- Holds the thin mast of a satellite antenna with a built-in compass upright on a drone's deck. The compass's heading must not shift.
- Datum: top of the deck, a 1.5 mm plate. It has two 3.4 mm holes, one on the mast's axis and one 8.5 mm ahead of it, reached from below.
- Mast: 5 mm rod, its lower end 46 mm above the deck. A flat, 0.6 mm deep and 7 mm long, is centred 6 mm above that end and faces aft.
- The antenna weighs 34 g and sits 158 mm above the deck.
- A cover passes over the foot; its inside is 73 mm above the deck.
- Ten a year, flown outdoors with constant vibration.

Nearly everything here is round about one axis, so I turn it from 6061 bar and make the three threads in a jig.

A 12 mm column rises to 60 mm, which leaves 13 mm under the cover and shortens the free length of the thin mast. The mast is bonded in a 5.1 mm bore, 14 mm deep. An M3 set screw at 52 mm height bears on its flat, so the heading doesn't depend on glue alone.

One screw on the axis would let the foot turn, so a second M3 thread sits 8.5 mm ahead. It needs a flange: 24 mm across leaves 2 mm of metal outside the thread, and the thread clears the column by 1 mm. The flange is 7 mm thick, so an M3 x 8 screw, which enters 6.5 mm past the plate, doesn't stand out on top.

The model, in build123d:

```python
"""Mast foot."""

from build123d import *

PITCH = {2.5: 0.45, 3: 0.5, 4: 0.7, 5: 0.8, 6: 1, 6.35: 1.27, 8: 1.25}
LEAD_IN = 0.4
BOND = 0.1  # play of a bonded seat
MAST_D = 5
MAST_FOOT_H, MAST_SEAT, MAST_COLUMN, MAST_FLANGE, MAST_FLANGE_H, MAST_SCREWS = 60, 14, 12, 24, 7, (0, -8.5)
MAST_FLAT_AT = 6
X = Vector(1, 0, 0)
Z = Vector(0, 0, 1)
UP = (Align.CENTER, Align.CENTER, Align.MIN)
CUT = Mode.SUBTRACT


def facing(origin, z, x=None):
    return Location(Plane(origin=origin, z_dir=z, x_dir=x))


def rod(at, along, d, length, mode=Mode.ADD):
    with Locations(facing(at, along)):
        Cylinder(d / 2, length, align=UP, mode=mode)


def drill(at, along, d, depth):
    rod(at, along, d, depth, CUT)


def tap(at, along, d, depth):
    """A blind thread, drilled three pitches deeper."""
    drill(at, along, d, depth)
    drill(at, along, round(d - PITCH[d], 2), depth + 3 * PITCH[d])


def outline(points, radius=0):
    """A flat face through the points, with rounded corners."""
    face = Face(Wire.make_polygon([tuple(point) for point in points]))
    face = face.fillet_2d(radius, face.vertices()) if radius else face
    return face if face.normal_at().Z > 0 else -face


def spin(points):
    """Revolves (radius, z) points about z."""
    revolve(Plane.XZ * outline(points), Axis.Z)


r, flange = MAST_COLUMN / 2, MAST_FLANGE / 2
with BuildPart() as p:
    spin([(0, 0), (flange, 0), (flange, MAST_FLANGE_H), (r, MAST_FLANGE_H), (r, MAST_FOOT_H - LEAD_IN), (r - LEAD_IN, MAST_FOOT_H), (0, MAST_FOOT_H)])
    drill((0, 0, MAST_FOOT_H), -Z, MAST_D + BOND, MAST_SEAT)
    drill((0, 0, MAST_FOOT_H - MAST_SEAT + MAST_FLAT_AT), X, 3, r)
    tap((0, 0, 0), Z, 3, 9)
    drill((MAST_SCREWS[1], 0, 0), Z, 3, MAST_FLANGE_H)

result = p.part
```
